- Job: seal on a smooth plastic part, draw it up by vacuum and carry it on a robot gripper.
- Datum: the fitting's flat flange, height 0.
- Fitting, on the centre line: stem 6 mm in diameter from 0 to 4 mm, then a domed head 7.5 mm across up to 7 mm, with a 2.5 mm air passage. The cup goes on by hand, seals on the stem and stays on at 15 N.
- Work face: a 15 mm contact circle, square to the centre line or leaning up to 10° any way.
- Room: 18 mm across, even when squashed, and 18 mm high when free.
- Load: 5.9 N straight pull at 0.6 bar below atmosphere.
- Motion: shortens by at least 4.5 mm under vacuum and springs back when vented.
- Parts up to 120 °C, sometimes with a trace of release agent, never painted.
- 100,000 a year.

The cup must be soft enough to fold under vacuum, yet stay round at 5.9 N. I estimate that one full fold plus the lip does this, in 16 mm of height. Its cones have 0.9 mm walls: bending stiffness grows with the cube of the wall, so a much thicker fold would not shut, and a thinner one would buckle sooner.

The lip thins from about 0.57 mm to 0.48 mm, so its edge follows a leaning face. A 1.2 mm ring round the 6.3 mm throat keeps the air path open.

At the other end, a 5 mm bore grips the 6 mm stem with 20% stretch, and a step at 4 mm catches the head in a 7.5 mm pocket. A 0.4 mm chamfer leads the head in.

I compression-mould it in high-tear silicone, which stands the heat. The core inside the fold, 12.7 mm across, leaves through the throat and stretches it to twice its size. The mould parts at the crest, so its fine ridge stays off the sealing face.

The part in build123d (millimetres):

```python
"""Cup."""

from math import cos, radians, sin, tan
from build123d import *

LIP_D = 15
HEIGHT = 16
RIM_H = 0.4
RIM_LAND = 0.25
RIM_R = 0.2
SEAL_ANGLE = 30
LIP_BACK_ANGLE = 32
FLOOR_Z = 14
FLOOR_T = 1.2
FLOOR_R = 0.5
THROAT_D = 6.3
THROAT_R = 0.4
CREST_D = 14.9
CREST_Z = 11
CREST_R = 1
CREST_INSIDE_R = 0.5
UPPER_ANGLE = 35
LOWER_ANGLE = 45
UPPER_WAIST_R = 0.5
LOWER_WAIST_R = 0.7
WALL = 0.9  # stiff enough to stay round at the rated pull
SEAM_D = 15  # the mould's parting line, a fine ridge round the crest
SEAM_W = 0.2
NECK_D = 13.8
SHOULDER_Z = 6.8
SHOULDER_ANGLE = 25
SHOULDER_R = 0.5
FOOT_R = 0.5
BORE_D = 5
COLLAR_H = 4
POCKET_D = 7.5
POCKET_R = 0.5
POCKET_BLEND = 1.5
LEAD_IN = 0.4


def at_radius(line, r):
    """The point at a radius on a line, which is (point, angle to the back face)."""
    (r0, z0), angle = line
    return r, z0 + (r - r0) * tan(radians(angle))


def at_height(line, z):
    """The point at a height on a line."""
    (r0, z0), angle = line
    return r0 + (z - z0) / tan(radians(angle)), z


def crossing(a, b):
    """Where two lines meet."""
    gap = at_radius(b, 0)[1] - at_radius(a, 0)[1]
    return at_radius(a, gap / (tan(radians(a[1])) - tan(radians(b[1]))))


def fold_cones(depth):
    """The fold's lower and upper cone at a depth under the skin, both tangent to the crest."""
    centre, r = CREST_D / 2 - CREST_R, CREST_R - depth
    lower, upper = radians(LOWER_ANGLE), radians(UPPER_ANGLE)
    return (
        ((centre + r * sin(lower), CREST_Z - r * cos(lower)), LOWER_ANGLE),
        ((centre + r * sin(upper), CREST_Z + r * cos(upper)), -UPPER_ANGLE),
    )


SHOULDER_EDGE = (NECK_D / 2, SHOULDER_Z)
RIM_FOOT = (LIP_D / 2, HEIGHT - RIM_H)
SEAL_EDGE = (LIP_D / 2 - RIM_LAND, HEIGHT)
LOWER_SKIN, UPPER_SKIN = fold_cones(0)
LOWER_INSIDE, UPPER_INSIDE = fold_cones(WALL)
LOWER_WAIST = crossing((SHOULDER_EDGE, -SHOULDER_ANGLE), LOWER_SKIN)
UPPER_WAIST = crossing((RIM_FOOT, LIP_BACK_ANGLE), UPPER_SKIN)
SKIN = [
    ((NECK_D / 2, 0), FOOT_R),
    (SHOULDER_EDGE, SHOULDER_R),
    (LOWER_WAIST, LOWER_WAIST_R),
    (crossing(LOWER_SKIN, UPPER_SKIN), CREST_R),
    (UPPER_WAIST, UPPER_WAIST_R),
    (RIM_FOOT, RIM_R),
    ((LIP_D / 2, HEIGHT), 0),
]
PASSAGE = [
    ((BORE_D / 2 + LEAD_IN, 0), 0),
    ((BORE_D / 2, LEAD_IN), 0),
    ((BORE_D / 2, COLLAR_H), 0),
    ((POCKET_D / 2, COLLAR_H), POCKET_R),
    (at_radius(LOWER_INSIDE, POCKET_D / 2), POCKET_BLEND),
    (crossing(LOWER_INSIDE, UPPER_INSIDE), CREST_INSIDE_R),
    (at_height(UPPER_INSIDE, FLOOR_Z - FLOOR_T), FLOOR_R),
    ((THROAT_D / 2, FLOOR_Z - FLOOR_T), THROAT_R),
    ((THROAT_D / 2, FLOOR_Z), THROAT_R),
    (at_height((SEAL_EDGE, SEAL_ANGLE), FLOOR_Z), FLOOR_R),
    (SEAL_EDGE, 0),
]


def half_section(corners):
    """The face between the centre line and a run of rounded corners."""
    with BuildSketch(Plane.XZ) as section:
        Polygon((0, 0), *(point for point, _ in corners), (0, HEIGHT), align=None)
        for point, radius in corners:
            if radius:
                fillet(section.vertices().sort_by_distance(point)[0], radius)
    return section.sketch


with BuildPart() as cup:
    # Neck, fold and lip
    revolve(half_section(SKIN), Axis.Z)
    # Parting line
    with Locations((0, 0, CREST_Z)):
        Cylinder(SEAM_D / 2, SEAM_W)
    # Collar, head pocket, fold chamber, throat and sealing face
    revolve(half_section(PASSAGE), Axis.Z, mode=Mode.SUBTRACT)

result = cup.part
```
